Two of these upright plates, one behind the other, carry the V-shaped tail of a small drone; 1,000 a year.

Datum: centre line, and the top face of the lower frame plate. A block 32 mm wide and 13 mm high stands on that face, with M3 threads at x = ±12, 6.5 mm up. The upper frame plate's underside is 13 mm up; its tongue, 22 mm wide, crosses the former.

Each tail arm has two skins, 13 mm apart. The upper skin's inner face starts 9 mm up on the centre line and climbs at 40°. Along it, slots for 10 mm tabs lie at 35 and 63 mm in the upper skin and at 35 and 92 mm in the lower. A slot at 94 mm in the upper skin, 13 mm long over its round ends, lets you reach a cross-brace with M3 holes at x = ±67.2, 75.2 mm up.

A motor at 128 mm pushes up and inward, square to the arm, with 3.7 N per former. Stay inboard of 112 mm. Three 1.8 mm wires need tying at 75 mm.

The former is a beam loaded in its own plane, so thin sheet on edge suits it. I rout both arms and the root as one V from 1.5 mm phenolic laminate. A joint at the centre would sit where the bending is greatest.

Each arm is 13 mm deep and fills the space between the skins. The weakest section is at the root, 9 mm across between notch and foot: 3.7 x 116 / 20 mm³ = 21 MPa.

The foot is 36 mm wide and bears on the block, held by two screws 24 mm apart. A notch 22.4 mm wide clears the tongue by 0.2 mm a side, with round reliefs in its corners.

An ear, 12 mm wide, passes through the upper skin on each arm and carries the brace screw. Notches 1.2 mm deep in both edges at 75 mm keep the cable tie from sliding and below the skins. The arms end at 104 mm, clear of the motor.

The model, in CadQuery:

```python
"""Tail former. The V that carries both tail arms, screwed to the tail block; the upper plate's tongue lies in its notch.

Drawn lying flat, with y as height above the ground: the lower plate's top face, the brief's datum, is at y = Z_FLOOR = 58.5.
"""

import math
import cadquery as cq

T = 1.5  # every frame plate
GAP = 13  # between two plates: the standoffs' length
TAB, TAB_CORNER = 10, 0.4
RELIEF = 1  # radius of the notch at a tab's root
M3_CLEAR = 3.2
Z_LOWER = 57
Z_FLOOR = Z_LOWER + T
Z_UPPER = Z_FLOOR + GAP
TONGUE = 11  # half width of the upper plate inside the V
DIHEDRAL, Z_VEE = 40, 67.5
FORMER_END, FORMER_FOOT = 104, 18
FORMER_UPPER_TABS, FORMER_LOWER_TABS = (35, 63), (35, 92)
EAR_AT, EAR_R = 94, 6
EAR_HIGH = T + EAR_R
TAIL_TIE = 75
BLOCK_FORMER_X = 12
TIE_NOTCH = (4, 1.2)
SIDES = (-1, 1)  # left and right, seen from in front


def sin(angle):
    return math.sin(math.radians(angle))


def cos(angle):
    return math.cos(math.radians(angle))


def on_vee(side, along, above):
    """x and z of a point up a tail arm, above the face that its motor stands on."""
    return side * (along * cos(DIHEDRAL) - above * sin(DIHEDRAL)), Z_VEE + along * sin(DIHEDRAL) + above * cos(DIHEDRAL)


def vee_edge(x, above):
    """Height of a tail arm's edge at x."""
    return Z_VEE + (x * sin(DIHEDRAL) + above) / cos(DIHEDRAL)


def pair(x, y):
    return [(side * x, y) for side in SIDES]


BRACE_X, BRACE_Z = on_vee(1, EAR_AT, EAR_HIGH)


def mirrored(corners):
    return [(-x, y) for x, y in corners]


def discs(places, r):
    return cq.Workplane("XY").pushPoints(places).circle(r).extrude(T)


def blocks(places, width, height):
    return cq.Workplane("XY").pushPoints(places).rect(width, height).extrude(T)


def reliefs(places, width):
    return discs([place * cq.Location((x, y, 0)) for place in places for x, y in pair(width / 2 + RELIEF, 0)], RELIEF)


notch = TONGUE + 0.2


def places(stations, above):
    return [cq.Location((*on_vee(s, along, above), 0), (0, 0, s * DIHEDRAL)) for s in SIDES for along in stations]


half = [(FORMER_FOOT, Z_FLOOR), (FORMER_FOOT, vee_edge(FORMER_FOOT, -GAP)), on_vee(1, FORMER_END, -GAP),
        on_vee(1, FORMER_END, 0), (notch, vee_edge(notch, 0)), (notch, Z_UPPER)]

former = (
    cq.Workplane("XY")
    .polyline(half + mirrored(half)[::-1])
    .close()
    .extrude(T)
    .edges("|Z")
    .filter(lambda e: abs(abs(e.Center().x) - FORMER_FOOT) < 0.01 and e.Center().y > Z_FLOOR + 1)
    .fillet(2)
    .cut(discs(pair(notch - RELIEF, Z_UPPER), RELIEF))
)

# Tabs on an edge, flush with the plate that they enter, rounded to lead in and relieved at the root.
tabs = places(FORMER_UPPER_TABS, 0) + places(FORMER_LOWER_TABS, -GAP)
former = former.union(blocks(tabs, TAB, 2 * T).edges("|Z").fillet(TAB_CORNER)).cut(reliefs(tabs, TAB))

ears = places([EAR_AT], 0)
former = (
    former.union(blocks(ears, 2 * EAR_R, 2 * EAR_HIGH))
    .union(discs([ear * cq.Location((0, EAR_HIGH, 0)) for ear in ears], EAR_R))
    .cut(reliefs(ears, 2 * EAR_R))
)

ties = places([TAIL_TIE], 0) + places([TAIL_TIE], -GAP)
former = former.cut(blocks(ties, TIE_NOTCH[0] + 1, 2 * TIE_NOTCH[1]).edges("|Z").fillet(RELIEF))

former = former.cut(discs(pair(BRACE_X, BRACE_Z) + pair(BLOCK_FORMER_X, Z_FLOOR + GAP / 2), M3_CLEAR / 2))

result = former
```
